- Floor and main frame of a pump drawer in a rack unit.
- Datum: x and z from the drawer face's lower left corner, y backwards from its rear side.
- Runners carry the underside at z = 14, with side fences at x = 15.6 and 117.4. A guide lies above the left wall at z = 164.5.
- Face plate: fixings at (8.5, 22.5), (8.5, 143) and (64, 7.5), and a locking screw at (8.5, 89.5), all M4. The frame opening behind it spans at least x = 1.5 to 117.6 between z = 16 and 152, x = 14.5 to 117.6 below that, and x = 13 to 117.6 above it, up to z = 165.
- Pump, 3.8 kg: foot at z = 15.5 with M3 threads at x = 45 and 75, y = 70.
- A coupling plate closes the rear at y = 233 and pushes forwards with up to 550 N.
- A lever swings through the right side above z = 75; a separate cover closes that side from z = 73, and the roof.
- The lever's pivot block stands inside the right wall, with M3 threads at y = 9, z = 34 and 52. A spring catch, which stops the drawer on its way out, lies outside the left wall, with holes for M3 at z = 141.5, y = 117 and 130.
- The coupling plate has M3 threads at y = 216: z = 32, 84 and 148 on the left, z = 32 on the right. The cover is riveted inside the left wall at z = 155, y = 20, 105 and 190.
- Drips must reach the unit's floor behind a lip that stands at y = 6 to 7.5.
- 2,000 a year.

The 550 N runs from the coupling plate to the face, so walls along the drawer carry it best. One piece of 1.5 mm galvanised steel, punched and folded, forms the floor, the full left wall and a right wall that stops at z = 72.5, below the lever and the cover.

The floor is 101 mm wide, 0.4 mm clear of each fence. The left wall ends at z = 164, 0.5 mm under the guide.

At the front, a flange turns outwards to x = 2.5 and a tab turns down from the floor. Their drawn M4 threads take the face and the lever's locking screw without loose nuts.

The pump's foot and the coupling plate are held by countersunk M3 screws; the right wall passes the frame opening with only 0.6 mm to spare. A slot of 60 × 5 mm, at y = 15 to 20, lets drips fall behind the lip. It leaves 12.5 mm of floor free on the left and 25.5 mm on the right, though, and what runs forward there would drop off the front edge at y = 3, outside the lip. A slot from wall to wall wouldn't surely stop it, as the runners lie under its ends. So a 3 mm bead of silicone sealant closes the floor at y = 10 from wall to wall, under the pivot block too, and turns this liquid to the slot. The sealant is a neutral-cure one, which spares the zinc. It is laid before that block goes in, as only 1.5 mm stays free beneath it; the block is then lowered onto the wet bead from above. The bead cures for a day before the drawer is filled, and is laid anew whenever the block has been out. The model below is of the folded sheet alone; a comment gives the bead's place.

The model, in CadQuery:

```python
"""Pump tray. Floor and left side of the drawer."""

import cadquery as cq

T = 1.5
BEND = 2 * T  # outer radius of a bend
SHEET_SINK = 5.5
TRAY_Z, TRAY_TOP, TRAY_END, HOOD_Z = 14, 164, 233, 73
PUMP_TRAY_X = (16, 117)
LEAF_Z = (137, 162)
LEAF_ROOT = 110
LEAF_END = 136
PORT_X = 60
COLLAR = 1.3  # height of a drawn collar above the sheet

left, right = PUMP_TRAY_X

# Places on the left side are (z, y), on the right side (y, z), on the floor (y, x) and on the front (x, z).
HOOD_RIVETS = [(155, y) for y in (20, 105, 190)]
TRAY_SCREWS_LEFT = [(z, TRAY_END - 17) for z in (32, 84, 148)]
TRAY_SCREWS_RIGHT = [(TRAY_END - 17, 32)]
BLOCK_SCREWS = [(9, 34), (9, 52)]
FOOT_SCREWS = [(70, PORT_X - 15), (70, PORT_X + 15)]
LEAF_SCREWS = [(LEAF_Z[0] + 4.5, y) for y in (LEAF_ROOT + 7, LEAF_END - 6)]
PUMP_FACE_SCREWS = [(8.5, 22.5), (8.5, 143), (64, 7.5)]
LEVER_CAPTIVE = [(8.5, 89.5)]

# Outer faces of the sheet, with the normal pointing to the side of the heads
front_face = cq.Workplane("XZ")
left_face = cq.Workplane("ZY", origin=(left, 0, 0))
right_face = cq.Workplane("YZ", origin=(right, 0, 0))
floor_face = cq.Workplane("YX", origin=(0, 0, TRAY_Z))

# Floor and both sides
tray = (
    cq.Workplane("XZ", origin=(0, BEND, 0))
    .moveTo(left, TRAY_TOP)
    .lineTo(left, TRAY_Z + BEND)
    .tangentArcPoint((left + BEND, TRAY_Z), relative=False)
    .lineTo(right - BEND, TRAY_Z)
    .tangentArcPoint((right, TRAY_Z + BEND), relative=False)
    .lineTo(right, HOOD_Z - 0.5)
    .lineTo(right - T, HOOD_Z - 0.5)
    .lineTo(right - T, TRAY_Z + BEND)
    .tangentArcPoint((right - BEND, TRAY_Z + T), relative=False)
    .lineTo(left + BEND, TRAY_Z + T)
    .tangentArcPoint((left + T, TRAY_Z + BEND), relative=False)
    .lineTo(left + T, TRAY_TOP)
    .close()
    .extrude(-(TRAY_END - BEND))
)

# Front flange of the left side
flange = (
    cq.Workplane("XY", origin=(0, 0, 17))
    .moveTo(2.5, 0)
    .lineTo(left + T - BEND, 0)
    .tangentArcPoint((left + T, BEND), relative=False)
    .lineTo(left + T, 8)
    .lineTo(left, 8)
    .lineTo(left, BEND)
    .tangentArcPoint((left + T - BEND, T), relative=False)
    .lineTo(2.5, T)
    .close()
    .extrude(150 - 17)
)

# Tab below the front of the floor
tab = (
    cq.Workplane("YZ", origin=(52, 0, 0))
    .moveTo(8, TRAY_Z + T)
    .lineTo(BEND, TRAY_Z + T)
    .tangentArcPoint((0, TRAY_Z + T - BEND), relative=False)
    .lineTo(0, 2)
    .lineTo(T, 2)
    .lineTo(T, TRAY_Z + T - BEND)
    .tangentArcPoint((BEND, TRAY_Z), relative=False)
    .lineTo(8, TRAY_Z)
    .close()
    .extrude(76 - 52)
)
tray = tray.union(flange).union(tab)

# Drawn, tapped collars
front_collars = (
    front_face.workplane(offset=-T)
    .pushPoints(PUMP_FACE_SCREWS + LEVER_CAPTIVE)
    .circle((4 + T) / 2)
    .extrude(-COLLAR)
)
leaf_collars = (
    left_face.workplane(offset=-T)
    .pushPoints(LEAF_SCREWS)
    .circle((3 + T) / 2)
    .extrude(-COLLAR)
)
tray = (
    tray.union(front_collars)
    .union(leaf_collars)
    .copyWorkplane(front_face)
    .pushPoints(PUMP_FACE_SCREWS + LEVER_CAPTIVE)
    .hole(4, T + COLLAR)
    .copyWorkplane(left_face)
    .pushPoints(LEAF_SCREWS)
    .hole(3, T + COLLAR)
)

# drips fall to the unit's floor, behind its lip; a 3 mm bead of neutral-cure silicone,
# laid at y = 10 from wall to wall before the pivot block goes in, turns them to this slot
tray = tray.cut(
    cq.Workplane("XY").box(60, 5, T, centered=(True, False, False)).translate((PORT_X, 15, TRAY_Z))
)

# Countersunk holes
tray = (
    tray.copyWorkplane(left_face)
    .pushPoints(HOOD_RIVETS + TRAY_SCREWS_LEFT)
    .cskHole(3.3, SHEET_SINK, 90, T)
    .copyWorkplane(right_face)
    .pushPoints(TRAY_SCREWS_RIGHT + BLOCK_SCREWS)
    .cskHole(3.3, SHEET_SINK, 90, T)
    .copyWorkplane(floor_face)
    .pushPoints(FOOT_SCREWS)
    .cskHole(3.3, SHEET_SINK, 90, T)
)

result = tray
```
